The tip of a young triceratops's upper snout is a horny beak of another colour than the face, and children will bump into it. Measured from the jaw's hinge, forwards and upwards in side view, it is glued to the soft head along a seam through (87, -35), (85, -14), (93, 12), (113, 28) and (123, 30) mm, where it must run smoothly into a head that is about 80 mm across at its widest there. Below (85, -14) the head is only a lip, about 4.5 mm thick, that hangs between beak and jaw. The lower jaw's front edge lies 79 to 81 mm ahead of the hinge and swings down by 25° behind the beak; we need 40 a year, for outdoor use.

A separate piece gets its own colour in the mould, with no painted edge to wear off. I make it of self-skinning foam, solid throughout, so that it gives way when a child runs into it.

The outer surface carries on the head's curves and narrows to a blunt tip 125 mm ahead of the hinge. Its rear face follows the seam, which slopes forward towards the top. That gives a broad face for the glue.

The lower end hangs about 6 mm in front of the jaw. The head's lip, glued to the beak's rear face, fills 4.5 mm of that and leaves 1.5 mm clear. The jaw's edge moves backward as it swings down, so the gap only grows. The shape is symmetrical and has no hollow, so a two-part mould split down the middle releases it without cores.

The part in build123d (millimetres):

```python
"""Beak, placed as on the whole animal: x forward, y to the left, z up from the ground. The jaw's hinge is at x = 505, z = 236."""

import functools
import math
from bisect import bisect
from itertools import accumulate
from build123d import *

NECK_SEAM = 352
HEAD_ROWS = [
    (NECK_SEAM, 96, 196, 411, 2.1, 300), (400, 87, 200, 405, 2.2, 302), (455, 84, 203, 406, 2.3, 310), (500, 80, 195, 408, 2.4, 318), (540, 68, 193, 409, 2.7, 318),
    (572, 53, 197, 396, 2.6, 300), (594, 39, 201, 358, 2.3, 275), (609, 28, 201, 304, 2.2, 255), (622, 17, 207, 280, 2, 248), (629, 7, 228, 264, 2, 248), (630, 2, 244, 252, 2, 248)]
HEAD_FOLDS = [
    (-5, 6, [(366, 330), (368, 270), (372, 215)]), (-2.5, 5, [(398, 290), (404, 215)]), (-2.5, 5, [(432, 280), (440, 212)]), (-4, 8, [(478, 270), (466, 210)]),  # throat
    (8, 9, [(524, 362), (534, 380), (553, 384), (570, 370)]), (4, 6, [(526, 342), (542, 327), (562, 328), (574, 345)]), (-5, 15, [(550, 354), (553, 354)]),  # brow, lid, socket
    (10, 20, [(492, 318), (508, 296)]), (-4, 6, [(516, 372), (518, 325), (526, 270)]), (5, 20, [(540, 262), (552, 250)]),  # cheekbone, furrow, cheek
    (-7, 7, [(586, 306), (594, 294)]), (3, 6, [(578, 320), (594, 318), (604, 298)]), (-4, 4, [(570, 232), (596, 250), (620, 262)])]  # nostril and the beak's root
BEAK_LINE = [(594, 180), (590, 222), (598, 248), (618, 264), (640, 268), (640, 180)]


def spline(rows, measure):
    """A smooth curve through rows of numbers: the distances of the rows along it, and a function of that distance."""
    steps = [measure(a, b) for a, b in zip(rows, rows[1:])]
    run = [0, *accumulate(steps)]
    rates = [[(v - u) / h for u, v in zip(a, b)] for a, b, h in zip(rows, rows[1:], steps)]
    slopes = [rates[0], *([(p * k + q * h) / (h + k) for p, q in zip(a, b)] for a, b, h, k in zip(rates, rates[1:], steps, steps[1:])), rates[-1]]

    def at(s):
        k = min(max(bisect(run, s) - 1, 0), len(steps) - 1)
        t, h = (s - run[k]) / steps[k], steps[k]
        return [(1 + 2 * t) * (1 - t) ** 2 * a + t * (1 - t) ** 2 * h * p + t * t * (3 - 2 * t) * b + t * t * (t - 1) * h * q
                for a, b, p, q in zip(rows[k], rows[k + 1], slopes[k], slopes[k + 1])]
    return run, at


def resampled(rows, count):
    """So many points on the curve through the rows, as many between each two of them."""
    run, at = spline(rows, lambda a, b: 1)
    return [at(run[-1] * k / (count - 1)) for k in range(count)]


def half_ring(x, half, z0, z1, n=2, mid=None, count=24):
    """The left half of a section, from top to bottom in even steps."""
    mid = (z0 + z1) / 2 if mid is None else mid
    fine = [(x, half * abs(math.sin(t)) ** (2 / n), mid + ((z1 if t < math.pi / 2 else z0) - mid) * abs(math.cos(t)) ** (2 / n)) for t in (k * math.pi / 120 for k in range(121))]
    run, at = spline(fine, math.dist)
    return [at(run[-1] * k / count) for k in range(count + 1)]


def rings_of(rows, step, count, first=0, last=-1):
    run, at = spline(rows, lambda a, b: math.hypot(b[0] - a[0], max(abs(v - u) for u, v in zip(a[1:4], b[1:4]))))
    many = round((run[last] - run[first]) / step)
    return [half_ring(*at(run[first] + (run[last] - run[first]) * k / many), count=count) for k in range(many + 1)]


def bell(distance, width):
    return math.exp(-(distance / width) ** 2)


def fold_height(folds, x, z):
    height = 0
    for high, width, line in folds:
        if min(p[0] for p in line) - 3 * width < x < max(p[0] for p in line) + 3 * width:
            near = math.inf
            for (ax, az), (bx, bz) in zip(line, line[1:]):
                t = min(max(((x - ax) * (bx - ax) + (z - az) * (bz - az)) / ((bx - ax) ** 2 + (bz - az) ** 2), 0), 1)
                near = min(near, math.hypot(x - ax - t * (bx - ax), z - az - t * (bz - az)))
            height += high * bell(near, width)
    return height


def raised(rings, height):
    """Moves each point outward by height(point, rings from the nearer end). The end rings stay in their planes."""
    last, moved = len(rings) - 1, []
    for i, ring in enumerate(rings):
        row = [mirrored(ring[1]), *ring, mirrored(ring[-2])]
        onward = lambda k: rings[i + 1][k] - rings[i - 1][k] if 0 < i < last else Vector(0, 1, 0).cross(ring[0] - ring[-1])
        moved.append([p + onward(k).cross(row[k + 2] - row[k]).normalized() * height(p, min(i, last - i)) for k, p in enumerate(ring)])
    return moved


def mirrored(p):
    return Vector(p.X, -p.Y, p.Z)


def folded(rings, folds=(), relief=lambda x, y, z: 0, inset=0):
    """The half rings with folds and relief raised on them, less a skin as thick as the inset."""
    folds = [(high, width, resampled(line, 3 * len(line) - 2)) for high, width, line in folds]
    rings = raised([[Vector(*p) for p in ring] for ring in rings], lambda p, i: min(i, 2) / 2 * (fold_height(folds, p.X, p.Z) + relief(*p)))
    return raised(rings, lambda p, i: -inset) if inset else rings


def sculpted(*shape, **skin):
    """A solid lofted through folded half rings and their mirror images."""
    wires = []
    for half in folded(*shape, **skin):
        points = [*half[::-1], *map(mirrored, half[1:-1])]
        points = points[-2:] + points[:-2]  # the loft's seam lies clear of the parting plane
        wires.append(Wire([Edge.make_spline(points, periodic=True, parameters=list(range(len(points) + 1)))]))
    return Solid.make_loft(wires)


@functools.cache
def head_form():
    return sculpted(rings_of(HEAD_ROWS, 6, 48), HEAD_FOLDS)


def side_prism(points, y0, y1):
    """An outline in side view, from y0 to y1."""
    return Solid.extrude(Face(Wire.make_polygon([(x, y0, z) for x, z in points])), (0, y1 - y0, 0))


with BuildPart() as beak:
    add(head_form())
    add(side_prism(BEAK_LINE, -60, 60), mode=Mode.INTERSECT)

result = beak.part
```
